Four of these hold a robot's 4 kg aluminium shell to its floor plate, and the shell must come off with screws turned from below. Heights are from the plate's top. At the tail the part is welded to the shell's inner face, which runs down past the plate; at the front it is welded to an upright wall whose lower edge is 36 mm up. M4 screws come through 5 mm holes in the 4 mm plate, 17 mm from the face that the part is welded to. The plate's edge lies 5 mm from the shell. With 500 robots a year, 2,000 are needed.

One shape should serve all four places, so the harder one sizes it. At the front the wall starts 36 mm up; an upright leg of 56 mm overlaps it by 20 mm, enough for a weld on each side. At the tail the same leg simply has more to hold on to.

The part is an angle of 2 mm 5052, the shell's own alloy, laser cut and bent once. It is 24 mm wide. The foot is 27 mm long, which leaves 10 mm beyond the screw's centre.

Two millimetres of aluminium won't hold an M4 thread that is undone at every repair, and nobody can reach a loose nut inside the shell. The foot therefore has a 5.4 mm hole for a pressed-in steel nut. The 5 mm holes in the plate take up half a millimetre of weld scatter each way.

The model, in build123d:

```python
"""Shell lug."""

from build123d import *

LUG_W, LUG_H, LUG_FOOT, LUG_T, LUG_HOLE = 24, 56, 27, 2, 17
CLINCH_HOLE = {3: 4.2, 4: 5.4}
ADD, CUT = Mode.ADD, Mode.SUBTRACT
ORIGIN = [(0, 0)]


def prism(sketch, low, high, plane=Plane.XY, mode=ADD):
    """The sketch laid on a plane and extruded between two heights."""
    extrude(plane.offset(low) * sketch, high - low, dir=plane.z_dir, mode=mode)


def rounds(d, low, high, at=ORIGIN, plane=Plane.XY, mode=ADD):
    with BuildSketch() as sketch:
        with Locations(*at):
            Circle(d / 2)
    prism(sketch.sketch, low, high, plane, mode)


def holes(d, low, high, at=ORIGIN, plane=Plane.XY):
    rounds(d, low, high, at, plane, CUT)


def polygon(points, radii=None):
    """A closed outline; radii gives a radius for some of its corners, by their index."""
    with BuildSketch() as sketch:
        Polygon(*points, align=None)
        for k, r in (radii or {}).items():
            fillet(sketch.vertices().sort_by_distance((*points[k], 0))[0], r)
    return sketch.sketch


def folded(points, t):
    """Section of a sheet that lies to the left of a line, bent at one thickness of inside radius."""
    line = [Vector(*p) for p in points]
    ways = [(b - a).normalized() for a, b in zip(line, line[1:])]
    lefts = [Vector(-w.Y, w.X) for w in (ways[0], *ways, ways[-1])]
    other = [p + (a + b) * (t / (1 + a.dot(b))) for p, a, b in zip(line, lefts, lefts[1:])]
    radii = {}
    for k in range(1, len(line) - 1):
        turns_left = ways[k - 1].cross(ways[k]).Z > 0
        radii[k], radii[2 * len(line) - 1 - k] = (2 * t, t) if turns_left else (t, 2 * t)
    return polygon([(p.X, p.Y) for p in line + other[::-1]], radii)


with BuildPart() as lug:
    prism(folded([(0, LUG_H), (0, 0), (LUG_FOOT, 0)], LUG_T), -LUG_W / 2, LUG_W / 2, Plane.YZ)
    holes(CLINCH_HOLE[4], 0, LUG_T, [(0, LUG_HOLE)])

result = lug.part
```
